Two short shafts in a robot's wrist each run in a pair of bearings in one plain 22 mm bore, and this part holds the outer rings apart. One bearing is 8x22x7, the other 8x22x11. Their facing sides are 30 mm apart, of which a shim takes 0.5 mm nominally. The shaft between them is 11.1 mm thick and turns. A plate at the end of the bore presses the stack together with at most 10 kN. Only the outer rings may be touched. The space is packed with grease. 2,000 are needed a year.

This is a plain sleeve in compression, so what counts is its length and its square ends. It is 29.5 mm long, which fills the 30 mm gap with the nominal shim; the shim takes up the tolerances, so the sleeve itself needs no close length.

Outside it is 21.9 mm, free to slide in the 22 mm bore. The 18 mm bore stands 3.4 mm clear of the turning shaft. With 0.5 mm chamfers on all edges, each end bears on a ring from 19 to 20.9 mm in diameter, about 60 mm². At 10 kN that is 168 MPa, which C45 bar takes without hardening. Tube would save a little drilling, but parting off bar on an automatic lathe gives both ends and both diameters in one run.

The part in CadQuery (millimetres):

```python
"""Lay spacer."""

import cadquery as cq

CHAMFER = 0.5
SHIM = 0.5
SPUR_FLOOR = -92
LAY_SEAT = -44

start = SPUR_FLOOR + 7 + SHIM
end = LAY_SEAT - 11
outside = 21.9
inside = 18

# a turned ring with a lead-in at each free corner
result = (
    cq.Workplane("XY", origin=(0, 0, start))
    .circle(outside / 2)
    .circle(inside / 2)
    .extrude(end - start)
    .faces("<Z or >Z")
    .edges()
    .chamfer(CHAMFER)
)
```
